- Links three things on a microplate stage: a ball carriage, the plate carrier above it and the drive nut behind it. Yearly need: 300.
- Datum: bridge top, middle of the carriage; x right, y back, z up, in mm.
- Carriage: top at z 13, M3 threads 3.5 deep at x ±7.5, y ±10.
- Carrier: underside at z 22, 4 thick under its screw heads, same hole pattern; it ends at y 16.
- Lead screw: along x at y 32, z 25. Nut body 10.2 across; flange 22 across and 3.5 thick, facing left at x −9, with holes on a 16 circle.
- End stops: at x −19 from y 11 back, and at x +19 a 5 mm pin at y 12, up to z 19.
- A home sensor needs a 4 × 2 magnet, its top at x −3, y 27, z 37.
- Rear wall: y 53.5.
- Load along the screw: 10 N, or 123 N with the motor stalled on a stop.
- Dark chamber, 37 °C.

The nut pulls 32 mm behind the carriage's middle, so the part is a plate with an upright post at its back. Both are milled from one piece of 6061-T6, so no joint lies between post and plate. It is anodised black for the dark chamber.

The plate is 9 mm thick, which fills the height from carriage to carrier. M3 × 16 screws pass 4 mm of carrier and these 9 mm, and enter the carriage by 3 mm of its 3.5. Its ends, 38 mm apart, are the stop faces.

The post starts at y 18, 2 mm clear of the carrier. It is 12 mm thick and 28 mm wide, so the 22 mm flange lies fully on it. A stall bends its root, where only the plate's 9 mm height joins it: 123 × 14/(9 × 12²/6) = 8 MPa, which is low for this alloy. Radii of 3.2 mm in the two inside corners let a 6 mm cutter round.

The magnet's pocket is in the post's top, to one side of the upper nut screw. Straight above that screw only 0.5 mm of metal would part them.

The model, in OpenSCAD:

```openscad
// Saddle.

$fn = 96;
eps = 0.01;

CLEAR_3 = 3.4;

CARRIAGE_H = 13;
CARRIAGE_HOLES = [15, 20];
NUT_BORE = 10.4;
NUT_HOLES = 16;
X_SCREW_Y = 32;
X_SCREW_H = 25;
BLOCK_T = 12;
BLOCK_W = 28;
BLOCK_H = 37;
SADDLE_W = 38;
SADDLE_T = 9;
SADDLE_Y = [-14, X_SCREW_Y - BLOCK_W / 2];
X_NUT = [-9, X_SCREW_Y, X_SCREW_H];
X_MAGNET = [-3, X_SCREW_Y - 5, BLOCK_H];
FILLET_R = 3.2;

module block(x0, x1, y0, y1, z0, z1) {
    translate([x0, y0, z0])
        cube([x1 - x0, y1 - y0, z1 - z0]);
}

// A hole down from z = 0, open at the top.
module drill(d, depth) {
    translate([0, 0, -depth])
        cylinder(d = d, h = depth + eps);
}

// Fills the inner corner between +x and +y, rooted in the walls behind it.
module corner_fillet(r, h) {
    root = 1;
    linear_extrude(h)
        difference() {
            translate([-root, -root]) square(r + root);
            translate([r, r]) circle(r);
        }
}

// The screw axis is z, and the two nut screws lie along x.
module nut_seat(depth) {
    drill(NUT_BORE, depth);
    for (sx = [-1, 1])
        translate([sx * NUT_HOLES / 2, 0, 0])
            drill(3, depth);
}

x = X_NUT[0];

difference() {
    union() {
        block(-SADDLE_W / 2, SADDLE_W / 2, SADDLE_Y[0], SADDLE_Y[1],
              CARRIAGE_H, CARRIAGE_H + SADDLE_T);
        // The post starts at the plate's back face and rises above the plate's top.
        block(x, x + BLOCK_T, SADDLE_Y[1], SADDLE_Y[1] + BLOCK_W,
              CARRIAGE_H, BLOCK_H);
        translate([x + BLOCK_T, SADDLE_Y[1], CARRIAGE_H])
            corner_fillet(FILLET_R, SADDLE_T);
        translate([x, SADDLE_Y[1], CARRIAGE_H])
            mirror([1, 0, 0])
                corner_fillet(FILLET_R, SADDLE_T);
    }

    for (sx = [-1, 1], sy = [-1, 1])
        translate([sx * CARRIAGE_HOLES[0] / 2, sy * CARRIAGE_HOLES[1] / 2,
                   CARRIAGE_H + SADDLE_T])
            drill(CLEAR_3, SADDLE_T + eps);

    translate(X_NUT)
        rotate([0, -90, 0])
            nut_seat(BLOCK_T + eps);

    translate(X_MAGNET)
        drill(4.1, 2);
}
```
